Hiding the cords of a rack cable manager, 482.6 mm wide in a unit 44.45 mm high, this cover must swing 110° either up or down, stay where it is put and come off by hand, each edge letting go at 10 to 40 N. It holds on two rows of three fixed round lips, 4.4 mm in radius and 29 mm long, whose axes lie 32.2 mm apart, equally far from mid-height; with 0° rearward and 90° toward the other row, each lip's neck fills 45° to 68°, its back is flat from 313° to 45° but for two 5 mm lengths that stay round, the leg behind it stands 6.2 mm from the axis, and ribs meet the opened cover's edge on a plane 5.7 mm from the axis, where 20 N on the free edge must not take it off. With the cover shut there is 23 mm of room before the axes, the air reaches 60 °C, flame class is V-0, and 100,000 are needed a year.

Since either edge must be hinge or latch, both have the same shape, and the whole cover is one constant section. That suits rigid PVC, extruded and sawn to 482.6 mm.

A 1.2 mm claw cups each lip from 220° to 285°. After a 110° swing its rounded tip reaches about 42°, just short of the neck. A 1.0 mm flange presses from the other side and is formed 0.3 mm into the lip, so friction holds the cover at any angle. The mouth between the tips is 8.2 mm against the 8.8 mm lip, which makes the snap; the pull to open it is still to be tested, and so is the grip that the bent flange keeps after long use at 60 °C, where rigid PVC creeps.

The face is 43.6 mm high, so each edge lies 5.7 mm beyond its axis and lands on the ribs when open. It runs 1.9 mm past the claw's root, as a finger grip. On the open cover, 20 N at the free edge, 37.9 mm from the axis, levers on the ribs only 7.6 mm from it, and so loads the claw with about 100 N, which only the 5 mm round lengths of the lips take up. Even shared by all three lips, that bends the claw's root to about 30 MPa, near the yield of rigid PVC at 60 °C. Pushed near one end, the cover puts nearly all of it on the nearest lip: 100 N on an arm of 7 mm, spread over some 32 mm of claw, bends the root to about 90 MPa, past the yield even at 23 °C, about 50 MPa. So the cover as drawn misses this need. The claw must taper from 2.4 mm at the root to 1.2 mm at the tip; twice the thickness quarters the stress at the root, to about 23 MPa. The hold must then be tested hot, with the push at one end, before the die is cut. Nothing but friction stops the cover from sliding endwise.

The part in CadQuery (millimetres):

```python
"""Cover. An extruded strip, drawn shut, with a claw and a flange along each edge."""

from math import atan2, cos, degrees, hypot, radians, sin, sqrt
import cadquery as cq

PANEL_W, PANEL_H = 482.6, 43.6  # EIA-310 19-inch rack, 1U
SNUG = 0.1
HINGE_Z = 5.7
CURL_R = 4.4
FACE_Y, FACE_T, CLAW_T, FLANGE_T = -7, 1.2, 1.2, 1  # face and flange are the latch's spring
EDGE_R, ROOT_R = 0.4, 0.6
CLAW_FROM, CLAW_TO = 220, 285  # the claw cups the curl, and so keeps the cover on the hinge line
FLANGE_Z, FLANGE_ANGLE = 7, 75
PRELOAD = 0.3  # the flange is drawn unbent, this far into the curl on which it presses
SPAN = PANEL_H - 2 * HINGE_Z
CLAW_Z = -(CURL_R + CLAW_T / 2) * sin(radians(CLAW_FROM))


def polar(radius, angle, center=(0, 0)):
    return center[0] + radius * cos(radians(angle)), center[1] + radius * sin(radians(angle))


root, reach = FACE_Y - FACE_T / 2, CURL_R + CLAW_T / 2
knee, tip = polar(reach, CLAW_FROM), polar(reach, CLAW_TO)
outer = CURL_R + CLAW_T
claw_low, claw_high = -CLAW_Z - CLAW_T / 2, -CLAW_Z + CLAW_T / 2
corner = (-sqrt(outer**2 - claw_low**2), claw_low)  # where the claw's underside meets its outer arc
middle = (CLAW_FROM + CLAW_TO) / 2

section = cq.Workplane("YZ", origin=(-PANEL_W / 2, 0, 0))

claw = (
    section.moveTo(root, claw_low)
    .lineTo(*corner)
    .threePointArc(polar(outer, middle), polar(outer, CLAW_TO))
    .threePointArc(polar(CLAW_T / 2, CLAW_TO + 90, tip), polar(CURL_R, CLAW_TO))
    .threePointArc(polar(CURL_R, middle), polar(CURL_R, CLAW_FROM))
    .threePointArc(polar(CLAW_T / 2, (CLAW_FROM - 90) / 2, knee), (knee[0], claw_high))
    .lineTo(root, claw_high)
    .close()
    .extrude(PANEL_W)
    .edges(cq.selectors.NearestToPointSelector((0, *corner)))
    .fillet(ROOT_R)
)

flange_tip = polar(CURL_R + FLANGE_T / 2 - PRELOAD, FLANGE_ANGLE)
run, rise = flange_tip[0] - root, flange_tip[1] - FLANGE_Z
flange = (
    section.center(root + run / 2, FLANGE_Z + rise / 2)
    .slot2D(hypot(run, rise) + FLANGE_T, FLANGE_T, degrees(atan2(rise, run)))
    .extrude(PANEL_W)
)
edge = claw.union(flange)

cover = (
    section.center(root, SPAN / 2)
    .rect(FACE_T, PANEL_H)
    .extrude(PANEL_W)
    .edges("|X")
    .fillet(EDGE_R)
    .union(edge)
    .union(edge.mirror("XY", (0, 0, SPAN / 2)))
    .edges(
        cq.selectors.BoxSelector(
            (-SNUG, FACE_Y - SNUG, -CLAW_Z - CLAW_T),
            (SNUG, FACE_Y + SNUG, SPAN + CLAW_Z + CLAW_T),
        )
    )
    .fillet(ROOT_R)
)

result = cover
```
